Pipette tips, 51 mm long, hang in a plastic rack too low to stand on a tray by itself. This part holds the rack up while a press pushes 96 nozzles into the tips. Datum: centre of the nest's floor, z up.
- Nest: 128.4 x 86.2 mm, 3 mm deep, for the standard foot of 127.76 x 85.48 mm.
- Rack: rim 121.6 x 85 mm, with its underside at z = 51. A spigot of 111.6 x 73.6 mm with 8 mm corners reaches 3 mm below that.
- Tips: 12 x 8 at 9 mm, ending at z = 16. Just below the spigot they are 4.6 mm thick.
- Load: 1,000 N down, spread over the tips. The rack is soft polypropylene and needs support beside every tip.
- It is lifted out by hand and wiped with 70% ethanol.
- Build 200 a year.

Held only at its rim, a soft rack would sag in the middle and the tips there would seat less deeply. So a grid 10 mm thick carries the spigot at z = 48, with a 6.2 mm hole for each tip. That clears the tips by 0.8 mm all round and leaves 2.8 mm of metal between holes. Taken as twelve simple beams across the 74 mm opening, the grid sees 83.3 x 74 / 8 / (2.8 x 10² / 6) = 17 MPa.

The walls under the rim stop at z = 50.7, 0.3 mm short of it, so the force can't bypass the grid.

The opening of 112 x 74 mm guides the spigot with 0.2 mm a side. Two end cheeks rise to z = 57 and stand 122 mm apart, for the 121.6 mm rack.

Front and rear have shallow grip recesses, 118 x 37 mm and 0.6 mm deep.

It is milled from one piece of aluminium 6061-T6 and anodised. The opening's 8 mm corners admit a stout cutter for the 38 mm below the grid.

The model, in build123d:

```python
"""Tip stand."""

from build123d import *

CUT = Mode.SUBTRACT
SBS = (127.76, 85.48)
WELL = 9
STAND_H, STAND_SEAT, STAND_WINDOW, STAND_GRIP = 57, 51, (112, 74), (118, 37, 0.6)
STAND_GRID, GRID_HOLE = 10, 6.2  # carries the rack beside every tip
RACK = (121.6, 85, 8)
RACK_SPIGOT = 3
CHANNELS = [(WELL * (i - 5.5), WELL * (j - 3.5)) for j in range(8) for i in range(12)]


def both(x):
    return -x, x


def block(x, y, z, mode=Mode.ADD):
    with Locations((x[0], y[0], z[0])):
        Box(x[1] - x[0], y[1] - y[0], z[1] - z[0], align=Align.MIN, mode=mode)


with BuildPart() as stand:
    with BuildSketch():  # footprint of an SBS plate
        RectangleRounded(*SBS, 2)
        RectangleRounded(*STAND_WINDOW, 8, mode=CUT)
    extrude(amount=STAND_H)
    with BuildSketch(Plane.XY.offset(STAND_SEAT - RACK_SPIGOT)):
        Rectangle(*STAND_WINDOW)
        with Locations(*CHANNELS):
            Circle(GRID_HOLE / 2, mode=CUT)
    extrude(amount=-STAND_GRID)
    block(both(RACK[0] / 2 + 0.2), both(SBS[1]), (STAND_SEAT - 0.3, STAND_H), CUT)  # the rack's rim hangs free
    with BuildSketch(*[Plane.XZ.offset(y) for y in both(SBS[1] / 2)]):
        with Locations((0, STAND_SEAT / 2 - 1)):
            RectangleRounded(*STAND_GRIP[:2], 3.5)
    extrude(amount=STAND_GRIP[2], both=True, mode=CUT)

result = stand.part
```
